A quadcopter's battery, 42 g in smooth plastic film, lies on the body's lid under two rubber bands. Only friction stops it from sliding, and the lid is hard and slippery. A pad is needed between them, taped to the lid.

Interfaces, from the craft's centre with x to the tail:

- The lid's half-width is 13 mm at x = -19.5, falls to 7.3 from x = -5.5 to 14, and grows to 11 at x = 37. At x = 1 two ears, 5.2 mm wide, reach out to y = ±12.6; each carries a screw head 3.5 mm across at y = ±10.
- Screw heads 3.5 mm across stand at x = -25 and 39.5, y = ±9.
- Two spacer rings, 3.4 mm across and 1 mm high, stand on the lid at x = -19, y = ±10, under screw heads.
- Slots in the lid, 1.6 mm wide, stay open: on y = 0 from x = -22.5 to 4 and 11 to 35; on y = ±4.5 from -19.5 to -2 and 17.5 to 35.

Full thrust presses the battery down with 3.6 N. Use is at 0 to 40 °C, in the dry. Yearly need: 10,000.

Grip on smooth film calls for soft rubber with a broken surface. The pad is NBR, 1 mm thick to match the spacer rings, so the screws clamp the rings and do not squeeze the rubber.

Its top is a waffle of diamond pockets, 1 mm square and 0.35 mm deep, with ribs 0.6 mm wide between them. The ribs can give a little under the battery, and 0.65 mm of solid rubber stays below. Pockets are left out beside the slots and round the two screws, where they would cut into an edge. Along the sloping sides `waffle_cells` keeps 0.9 mm between a pocket's centre and the side, which leaves over 0.25 mm of rubber there. With 0.45 mm, six pockets would break through the pad's outer edge, by up to 0.25 mm, and two more would leave a skin of about 0.01 mm, too thin to mould.

Transfer moulding forms pockets, slots and holes in one shot. The mould parts at the flat back, and the tape hides the sprue's mark there.

The outline follows the lid just inside its edge, but runs straight past the two ears, 1 mm clear of their screw heads. The front edge steps back round the two front screw heads, and the rear edge stops at x = 37, 0.75 mm short of the rear ones.

The part in CadQuery (millimetres):

```python
"""Battery pad."""

import math
import cadquery as cq

SLOT_W, SLOT_PITCH = 1.6, 4.5
TOP_SLOTS = [(-22.5, 4, 0), (11, 35, 0), *[(x0, x1, side * SLOT_PITCH) for x0, x1 in ((-19.5, -2), (17.5, 35)) for side in (1, -1)]]  # from x, to x, y
PAD_T = 1
PAD_BUSH_D = 3.4
PAD_OUTLINE = [(-26, 0, 1.5), (-21.2, 4.5, 2.5), (-23, 12.7, 2.6), (-18.5, 12.7, 3), (-5.5, 7.2, 10), (14, 7.2, 40), (37, 10.9, 1)]
WAFFLE_ROW, WAFFLE_CELL, WAFFLE_DEPTH = SLOT_PITCH / 4, 1, 0.35
VTX_X = -9
VTX_PITCH = 20
VTX_HOLES = [(VTX_X + i * VTX_PITCH / 2, j * VTX_PITCH / 2) for i in (-1, 1) for j in (1, -1)]


def outline(half):
    """A face, symmetric about x, from the rows of its upper half."""
    rows = half + [(x, -y, r) for x, y, r in reversed(half) if y]
    points = [(x, y) for x, y, _ in reversed(rows)]
    shape = cq.Sketch().polygon(points + points[:1])
    for x, y, r in rows:
        shape = shape.reset().vertices(cq.selectors.NearestToPointSelector((x, y, 0))).fillet(r)
    return shape.reset()


def slots(rows):
    shape = cq.Workplane("XY")
    for x0, x1, y in rows:
        shape = shape.union(cq.Workplane("XY").center((x0 + x1) / 2, y).slot2D(x1 - x0, SLOT_W).extrude(PAD_T))
    return shape


def waffle_cells():
    """Centres of the pad's diamond pockets: two rows between neighbouring slots, and none under a screw's head."""
    def half_width(x):
        return next(y0 + (y1 - y0) * (x - x0) / (x1 - x0) for (x0, y0, _), (x1, y1, _) in zip(PAD_OUTLINE[2:], PAD_OUTLINE[3:]) if x <= x1)

    def front(y):
        return PAD_OUTLINE[0][0] + 1.6 + min(abs(y), 3.8) * 0.95 - max(abs(y) - 6, 0) * 0.15 + max(abs(y) - 11, 0)

    grid = [(WAFFLE_ROW * (2 * i + j % 2), WAFFLE_ROW * (j + 0.5)) for j in range(-12, 12) for i in range(-12, 17)]
    return [(x, y) for x, y in grid if front(y) < x < PAD_OUTLINE[-1][0] - 0.9 and abs(y) < half_width(x) - 0.9
            and all(math.dist((x, y), hole) > PAD_BUSH_D / 2 + WAFFLE_CELL for hole in VTX_HOLES)
            and not any(x0 - 0.9 < x < x1 + 0.9 and abs(y - row) < WAFFLE_ROW for x0, x1, row in TOP_SLOTS)]


pad = (
    cq.Workplane("XY")
    .placeSketch(outline(PAD_OUTLINE))
    .extrude(PAD_T)
    .cut(slots(TOP_SLOTS))
    .cut(cq.Workplane("XY").pushPoints(VTX_HOLES[:2]).circle(PAD_BUSH_D / 2).extrude(PAD_T))
)
pockets = (
    cq.Workplane("XY", origin=(0, 0, PAD_T - WAFFLE_DEPTH))
    .pushPoints(waffle_cells())
    .polygon(4, WAFFLE_CELL * math.sqrt(2))
    .extrude(PAD_T, clean=False)
)

result = pad.cut(pockets, clean=False)
```
